This housing guides the sprung plunger that locks a glass lifter's rotation. Measured from the outer face of a 12 mm bracket plate with an M24 × 1.5 tapped hole, a turning index plate lies from 20 to 30 mm beneath and must never be touched by the housing. The plunger is 15.92 mm in diameter with a 10 mm stem; between the two, a step 12 mm in diameter ends 12 mm above the face when the lock is shut. The plunger is drawn 12 mm by a handle that rests 28 mm above the face; its spring is 15 mm outside and needs 24 mm of length above the face. The lock takes 5.4 kN sideways at the index plate, in site grit. Make 150 a year.

Turning from 30 mm hexagon bar gives the spanner flats for free, so only the nose and the bore need machining. C45 is strong enough for the thread and wears well against the plunger.

The nose reaches 18 mm below the bracket's face. That supports the plunger to within 2 mm of the index plate and keeps its free length, and so its bending, short. The bore is 16 mm, 0.08 mm over the plunger, and runs 24 mm above the face to house the spring. A 4 mm roof closes it: the spring pushes against it, and the plunger's step meets it at the end of the stroke. The stem passes through a 10.2 mm hole. A relief, 21.5 mm in diameter and 3 mm long, lets the hexagon seat flat on the bracket. Bore and thread are cut in one holding, so they share an axis.

The model, in CadQuery:

```python
"""Lock guide."""

import math

import cadquery as cq

BREAK = 0.5  # chamfer on turned edges
LEAD = 1  # lead-in on the thread's end
LOCK_D = 16
LOCK_THREAD = 24
LOCK_AF = 30
LOCK_RELIEF_D = 21.5
LOCK_RELIEF = 3
LOCK_NOSE = 18
LOCK_ROOM = 24
LOCK_H = 28
LOCK_STEM_HOLE = 10.2


hexagon = (
    cq.Workplane("XY")
    .polygon(6, LOCK_AF / math.cos(math.pi / 6))
    .extrude(LOCK_H)
)

guide = (
    cq.Workplane("XY", origin=(0, 0, -LOCK_NOSE))
    .circle(LOCK_THREAD / 2)
    .extrude(LOCK_NOSE - LOCK_RELIEF)
    .faces("<Z")
    .edges()
    .chamfer(LEAD)
    .faces(">Z")
    .workplane()
    .circle(LOCK_RELIEF_D / 2)
    .extrude(LOCK_RELIEF)
    .union(hexagon)
)

# plunger bore
guide = (
    guide.faces(">Z")
    .workplane()
    .hole(LOCK_STEM_HOLE)
    .faces("<Z")
    .workplane()
    .hole(LOCK_D, LOCK_NOSE + LOCK_ROOM)
    .faces("<Z")
    .edges(cq.selectors.RadiusNthSelector(0))
    .chamfer(BREAK)
)

result = guide
```
